A robot that works between fruit trees shows its state on a display behind a window, and this part is the window's transparent cover. It is bonded from behind into a metal frame whose opening is 462 × 142 mm with fully round ends. Measured from the opening's centre, the recess behind it offers 487 × 167 mm, also round-ended, and 4.5 mm of depth. The display's face lies 2.5 mm behind the cover and must not be touched when a hand pushes the middle with 80 N. Branches knock against it, and the dark display should not stand out when it is off. Five a year are needed.

Knocks from branches rule out glass, and acrylic chips more easily than polycarbonate. I use tinted polycarbonate sheet, which also hides the display when it is off. At five a year it is routed from stock sheet.

The push settles the thickness. Taken as a long plate resting on edges 142 mm apart, a 4 mm sheet bends by 0.01695 × 80 × 142² / 14,200 = 1.9 mm, less than the 2.5 mm gap. A 3 mm sheet would bend 4.6 mm and touch the display.

The outline is 484 × 164 mm with round ends. That laps the frame by 11 mm all round for the adhesive and leaves 1.5 mm at the edge, where polycarbonate can grow in the sun. There are no holes, from which cracks could start.

The model, in build123d:

```python
"""Window pane."""

from build123d import *

WINDOW = (520, 200)
WINDOW_RIM = 29
PANE_T = 4
PANE_LAP = 11


def block(width, depth, radius, height, at=(0, 0, 0), mode=Mode.ADD):
    """A block with rounded corners; at half its depth the radius makes it a slot."""
    with BuildSketch(at if isinstance(at, Location) else Pos(at)) as sketch:
        if 2 * radius < min(width, depth):
            RectangleRounded(width, depth, radius)
        else:
            SlotOverall(max(width, depth), min(width, depth), rotation=0 if width > depth else 90)
    extrude(sketch.sketch, height, mode=mode)


with BuildPart() as part:
    block(*[size - 2 * (WINDOW_RIM - PANE_LAP) for size in WINDOW], WINDOW[1], PANE_T)

result = part.part
```
